Needed: the part that keeps a motor's front ball bearing down in its aluminium seat. Without it, jolts of the robot arm could shift the 2.3 kg rotor rearward.

- The bearing's outer ring is 62 mm outside, and its free face runs in to 54 mm. It stands 0.2 mm proud of the seat's rim. Take the ring's face as 0.
- The inner ring and a 38 mm shaft collar turn inside it and must stay free.
- The casting offers four M4 threads on an 88 mm circle, 90° apart, in bosses level with the seat's rim.
- The round pocket about them is 108 mm across.
- The motor's wound bobbins begin 5.5 mm behind the ring's face; screw heads must stay clear of them too.
- Dry inside, up to about 120 °C. 10,000 a year.

The 0.2 mm by which the ring stands proud can serve as a spring's travel. A flat plate, drawn down at its screws, bends over the ring and keeps pressing on it, with an estimated 1 kN. That is over forty times the rotor's weight.

The plate is 2.5 mm thick. With button heads of 2.2 mm it takes 4.7 of the 5.5 mm before the bobbins. The bore of 54 mm covers the outer ring's whole face and leaves 8 mm a side round the collar. At 101 mm outside, there are about 4 mm of metal beyond each 4.5 mm screw hole, and the pocket's wall stays 3.5 mm away.

There is nothing to bend or machine, so DC01 sheet is pierced and blanked in one stroke of a compound die, then zinc plated against rust.

The part in build123d (millimetres):

```python
"""Bearing keeper."""

from math import cos, radians, sin
from build123d import *

QUARTERS = (0, 90, 180, 270)
CLEARANCE = {3: 3.4, 4: 4.5, 5: 5.5, 6: 6.6, 8: 9}
KEEPER_D = 101
KEEPER_BORE = 54
KEEPER_T = 2.5
KEEPER_PCD = 88


def polar(r, angle):
    return r * cos(radians(angle)), r * sin(radians(angle))


def on_circle(pcd, angles):
    return [polar(pcd / 2, a) for a in angles]


DIAGONALS = [a + 45 for a in QUARTERS]
KEEPER_SCREWS = on_circle(KEEPER_PCD, DIAGONALS)


def discs(points, d, z=0):
    with BuildSketch(Plane.XY.offset(z)) as sketch:
        with Locations(*points):
            Circle(d / 2)
    return sketch.sketch


with BuildPart() as keeper:
    with BuildSketch():
        Circle(KEEPER_D / 2)
        Circle(KEEPER_BORE / 2, mode=Mode.SUBTRACT)
        add(discs(KEEPER_SCREWS, CLEARANCE[4]), mode=Mode.SUBTRACT)
    extrude(amount=KEEPER_T)

result = keeper.part
```
